The truck must know when a pallet is fully on its forks. A small photoelectric sensor does this from below the fork carriage, and it needs a holder.

With the forks down, the sensor's centre has to be 70 mm above the floor, on the truck's centre line, looking forward at the pallet's middle block. Its housing is 40 mm square and 40 mm deep, with two M6 screws 54 mm apart on a horizontal line. Its front must not come ahead of the carriage's front face.

The carriage ends in a 20 mm steel plate, whose lower edge is 163 mm above the floor; its rear face is 40 mm behind the carriage's front face. The holder may use that rear face. The mast's bottom sill stands 21 mm behind the same face, between 40 and 55 mm above the floor. A loose pallet board may strike the sensor with 500 N. Volume: 200 a year.

A flat plate hanging from the carriage's rear face is enough. With the sensor on its front, the housing's 40 mm depth ends exactly level with the carriage's front face, so no bend or bracket is needed.

The blow decides the thickness. 500 N acts 93 mm below the carriage's edge, which makes 46.5 N m. A plate 90 mm wide and 8 mm thick sees about 48 MPa, low enough for S235. The same 8 mm gives the two M6 threads a useful length, so there are no loose nuts under the truck. To the mast's sill 13 mm remain.

The plate reaches from 46 to 210 mm above the floor. Its upper 47 mm lie on the carriage for the welds. Its lower edge ends just below the sensor, which keeps it off the floor when the forks are down. It is laser-cut with its holes and tapped; the corners are rounded by 8 mm.

The model, in CadQuery:

```python
"""Heel plate. Holds the pallet switch below the carriage."""

import cadquery as cq

SIDES = (-1, 1)
EAR = 12
CARRIAGE_LOW = 150
BOX_Z, CAMERA_Z, HEEL_Z, HEEL_PLATE = 470, 380, 70, (90, 8)  # junction box, pallet camera, and the pallet switch at the height of a pallet's block


def unit_bolts(width, height):
    """Screw places in the two ears of a unit."""
    return [(a * (width + EAR + 2) / 2, b * (height / 2 - 14)) for a in SIDES for b in (SIDES if height > 95 else (0,))]


FRAME_UNITS = {"Junction box": (190, 60, 80, 25, BOX_Z), "Pallet camera": (90, 44, 48, 0, CAMERA_Z), "Pallet switch": (40, 40, 40, 0, HEEL_Z)}
FRAME_BOLTS = {name: [(y + u, z + v) for u, v in unit_bolts(width, height)] for name, (width, height, depth, y, z) in FRAME_UNITS.items()}

low, high = HEEL_Z - 24, CARRIAGE_LOW + 60

result = (
    cq.Workplane("YZ")
    .center(0, (low + high) / 2)
    .rect(HEEL_PLATE[0], high - low)
    .extrude(HEEL_PLATE[1])
    .edges("|X")
    .fillet(8)
    .faces(">X")
    .workplane(origin=(0, 0, 0))
    .pushPoints(FRAME_BOLTS["Pallet switch"])
    .hole(6)
)
```
